A moulding machine's feed throat is water-cooled. On the machine's side we need one fixed point where the shop's hoses meet the throat's two small hoses.

- Supply comes in from above by a 10 mm hose and leaves downward to the throat by a 6 mm hose.
- The return comes back by a 6 mm hose and leaves to the drain by a 10 mm hose, both from below.
- Supply and return must not mix.
- All hose barbs have G1/4 threads and 17 mm hexagons.
- Mounting: two M5 threads, 80 mm apart on a level line, in a 10 mm steel plate. Their midpoint is the datum.
- Room: 11 mm above that line to the plate's edge, 36 mm below it to a hand hole, and 140 mm to either side.
- Water at 4 bar, indoors. 300 a year.

Two separate chambers in one bar replace two loose hose reducers. I saw 220 mm off 30 mm square 6061 bar, which drills quickly, and bore 9 mm holes from both ends. One is 50 mm deep for the supply, the other 110 mm for the return. The 60 mm of solid metal between them keeps the two apart. Screw plugs close the ends.

The supply port on top stands over the throat's outlet. The return and drain ports are 77 mm apart underneath, so their hexagons and hoses don't crowd.

The two 5.5 mm mounting holes run 10.5 mm above the bar's middle. They miss the water bore by 3.2 mm and keep the bar inside the room above and below.

In untreated water, brass barbs make the aluminium round them corrode, so the bar's threads and bores suffer first. I accept that for the easy machining and paint the outside, which doesn't protect them.

CAD program (OpenSCAD, mm):

```openscad
// Water distributor. The origin lies on the plate's face at the bar's middle,
// 10.5 below the brief's datum; Z is up, and the bar stands out toward -X.

$fn = 96;

eps = 0.01;

SIDES = [-1, 1];
G14 = 13.16;
CLEAR_5 = 5.5;  // ISO 273

WATER_W = 30;
WATER_L = 220;
WATER_IN = -69;
WATER_OUTS = [-69, 10, 87];  // underneath: to the feed throat, back from it, drain
WATER_CHAMBERS = [50, 110];
WATER_SCREWS = [for (s = SIDES) [0, s * 40, 10.5]];

UP = [0, 0, 0];
DOWN = [180, 0, 0];
LEFT = [0, -90, 0];

h = WATER_W / 2;

// A hole of steps [diameter, depth] from its mouth.
module drill(place, way, steps) {
    translate(place)
        rotate(way)
            for (step = steps)
                translate([0, 0, -eps])
                    cylinder(d = step[0], h = step[1] + eps);
}

difference() {
    translate([-WATER_W, -WATER_L / 2, -h])
        cube([WATER_W, WATER_L, WATER_W]);

    for (i = [0, 1])
        drill([-h, SIDES[i] * WATER_L / 2, 0], [SIDES[i] * 90, 0, 0],
              [[G14, 15], [9, WATER_CHAMBERS[i]]]);

    drill([-h, WATER_IN, h], DOWN, [[G14, h - 1]]);

    for (y = WATER_OUTS)
        drill([-h, y, -h], UP, [[G14, h - 1]]);

    for (p = WATER_SCREWS)
        drill(p, LEFT, [[CLEAR_5, WATER_W + eps]]);
}
```
